Design the ring by which a cryopump hangs under a gate valve.

- Valve side: 6-inch ANSI pattern, 279.4 mm outside, eight 3/4-inch bolts (19.05 mm) on a 241.3 mm circle. The valve carries the O-ring, so this side only offers it a flat face.
- Vessel side: a 304L tube, 203.2 mm outside and 199.2 mm inside, enters from below. Its end stops 7 mm below the valve face.
- The opening may not be narrower than the tube.
- Load: 20 kg of pump, plus up to 0.3 bar inside the vessel while the valve is shut. Together that is about 1.1 kN pulling down on the bolts.
- Vacuum 1e-8 mbar; bakes to 60 °C.
- Fitters handle the edges.
- Quantity: 400 a year.

A flat ring with a socket does this job. It is turned from a rolled 304L ring, which saves cutting a 199 mm disc out of solid plate, and it welds to the tube without a change of metal.

The ring is 13 mm thick. A socket of 203.5 mm, 6 mm deep, centres the tube with 0.3 mm of play and leaves 7 mm of metal over its end. Each bolt's share of the load is 140 N on a lever of 19 mm. Over 80 mm of ring that bends the 7 mm section with 2,660 / (80 × 7² / 6) = 4 MPa.

Above the socket the bore is 199.2 mm, flush with the tube, so it takes nothing from the opening. The valve face has no groove. Between the bore's chamfer and the bolt holes a plain land almost 10 mm wide is left for the valve's O-ring.

The eight holes are 21 mm, about 2 mm over the bolts. They are chamfered 0.3 mm on both faces so that no burr holds the joint open, and the rim's edges are broken 0.5 mm for the fitter's hands.

CAD program (FreeCAD, mm):

```python
"""Inlet flange. z = 0 is the underside, where the tube enters; the valve face is at z = 13."""

import FreeCAD as App
import Part
from FreeCAD import Vector
from math import cos, radians, sin


def steps(z, *lands, ends=(0.5, 0.5)):
    """A turned outline [(diameter, z), ...] from z through lands (diameter, up to); ends: chamfers, negative in a bore."""
    line = []
    for d, to in lands:
        line += [(d, z), (d, to)]
        z = to
    (d0, z0), (d1, z1) = line[0], line[-1]
    if ends[0]:
        line[:1] = [(d0 - 2 * ends[0], z0), (d0, z0 + abs(ends[0]))]
    if ends[1]:
        line[-1:] = [(d1, z1 - abs(ends[1])), (d1 - 2 * ends[1], z1)]
    return line


def around(r, count, start=0):
    angles = [radians(start + 360 * k / count) for k in range(count)]
    return [(r * cos(a), r * sin(a)) for a in angles]


EDGE = 0.3  # the chamfer on cut edges that a hand meets
VESSEL_D, VESSEL_T = 203.2, 2
VESSEL_BORE = VESSEL_D - 2 * VESSEL_T
FLANGE_T = 13
FLANGE_SOCKET = 6
FLANGE_D, FLANGE_PCD, FLANGE_HOLE = 279.4, 241.3, 21  # 6-inch ANSI pattern, flat-faced: the gate valve carries the O-ring
FLANGE_HOLES = around(FLANGE_PCD / 2, 8, 22.5)
INLET_FLANGE = steps(0, (FLANGE_D, FLANGE_T)), steps(0, (VESSEL_D + 0.3, FLANGE_SOCKET), (VESSEL_BORE, FLANGE_T), ends=(-0.5, -0.5))


def turned(outside, inside):
    points = [Vector(d / 2, 0, z) for d, z in outside + inside[::-1]]
    profile = Part.Face(Part.makePolygon(points + points[:1]))
    return profile.revolve(Vector(0, 0, 0), Vector(0, 0, 1), 360)


def drill(shape, spots, d, start, end):
    """Holes at the spots of a plane, between two heights over it."""
    return shape.cut([Part.makeCylinder(d / 2, abs(end - start), Vector(x, y, min(start, end))) for x, y in spots])


part = turned(*INLET_FLANGE)
part = drill(part, FLANGE_HOLES, FLANGE_HOLE, 0, FLANGE_T)
rims = [e for e in part.Edges if isinstance(e.Curve, Part.Circle) and e.Curve.Radius < FLANGE_HOLE]
part = part.makeChamfer(EDGE, rims)

result = part
Part.show(result)
```
